This bar closes each side of a fold-up shower seat and houses the hinge's friction parts. One piece should serve left and right: 40,000 a year. Sideways sizes are from the end upright's outer face, the others from the pivot axis.

- An 8 mm rod passes through and ends 18.5 mm out. A washer and screw head on it reach 23.3 mm, and should lie below the surface.
- Four disc springs and a thrust washer, all 18 mm across, fit over the rod and press inward with 600 N on a seat 13 mm out.
- A friction ring, 24 x 16 x 2 mm, is glued to the bar and rubs on the upright; the running gap is 1 mm.
- The front end butts on a rail 288 mm ahead, with two 8 x 40 mm dowels, 15 mm out and 6 mm above and below the axis, half in each piece.
- Folded, it lines up with bars 28 mm deep, centred on the axis.
- The rail's end is 43 mm out.
- A sitter leaning over puts 490 N at mid-length.

Everything on the rod's end has to disappear into this bar, so its width comes from a stack: 1 mm for the friction ring's seat, 11 mm of solid wood and a 16 mm counterbore make 28 mm. The counterbore's floor is then 13 mm from the upright, and the screw head lies almost 6 mm below the surface.

The counterbore is 19 mm wide for the 18 mm springs and leaves 4.5 mm of wood above and below. The ring sits 1 mm deep in a 24.1 mm spot face, so its other 1 mm fills the running gap.

With a 28 x 28 mm section and holes centred on the axis, the bar can be turned over to serve the other side. It ends 16 mm behind the axis. In beech, 490 N at the middle of the 288 mm span gives about 10 MPa.

It is moulded, then routed from both sides, with an 8.5 mm bore for the rod and dowel holes 21 mm deep.

The model, in FreeCAD:

```python
"""Outer slat. Turned over, the same piece serves the other side.

x = 0 is at mid-width, 15 mm out from the end upright's outer face; +x points outward.
"""

import FreeCAD as App
import Part
from FreeCAD import Vector

EDGE_R = 2  # on the edges of all bars
BAR_D = 28
GAP = 1  # between an upright and a slat: room for the bars to swell
REACH = 288  # from the pivot to the slats' front ends
HEEL = 16  # from the pivot to an outer slat's end
OUTER_W = 28
DOWEL_D = 8
DOWEL_L = 40
DOWEL_ZS = [-6, 6]
DOWEL_DEPTH = DOWEL_L / 2 + 1
GLUE_LINE = 0.1
BORE_D = 8.5
COUNTERBORE_D, COUNTERBORE_DEPTH = 19, 16
FRICTION_D = 24
FRICTION_T = 2
SPOT_FACE_D, SPOT_FACE_DEPTH = FRICTION_D + GLUE_LINE, FRICTION_T - GAP  # its seat


def slat(width, tail):
    """Origin on the pivot; the dowelled end points to +y."""
    bar = Part.makeBox(width, tail + REACH, BAR_D, Vector(-width / 2, -tail, -BAR_D / 2))
    # all edges but those of the front end
    edges = [e for e in bar.Edges if e.BoundBox.YMin < 0]
    bar = bar.makeFillet(EDGE_R, edges)
    for z in DOWEL_ZS:
        bar = bar.cut(
            Part.makeCylinder(DOWEL_D / 2, DOWEL_DEPTH, Vector(0, REACH, z), Vector(0, -1, 0))
        )
    return bar


outer = slat(OUTER_W, HEEL)
outer = outer.cut(
    Part.makeCylinder(BORE_D / 2, OUTER_W, Vector(OUTER_W / 2, 0, 0), Vector(-1, 0, 0))
)
outer = outer.cut(
    Part.makeCylinder(
        COUNTERBORE_D / 2, COUNTERBORE_DEPTH, Vector(OUTER_W / 2, 0, 0), Vector(-1, 0, 0)
    )
)
outer = outer.cut(
    Part.makeCylinder(
        SPOT_FACE_D / 2, SPOT_FACE_DEPTH, Vector(-OUTER_W / 2, 0, 0), Vector(1, 0, 0)
    )
)

result = outer
Part.show(result)
```
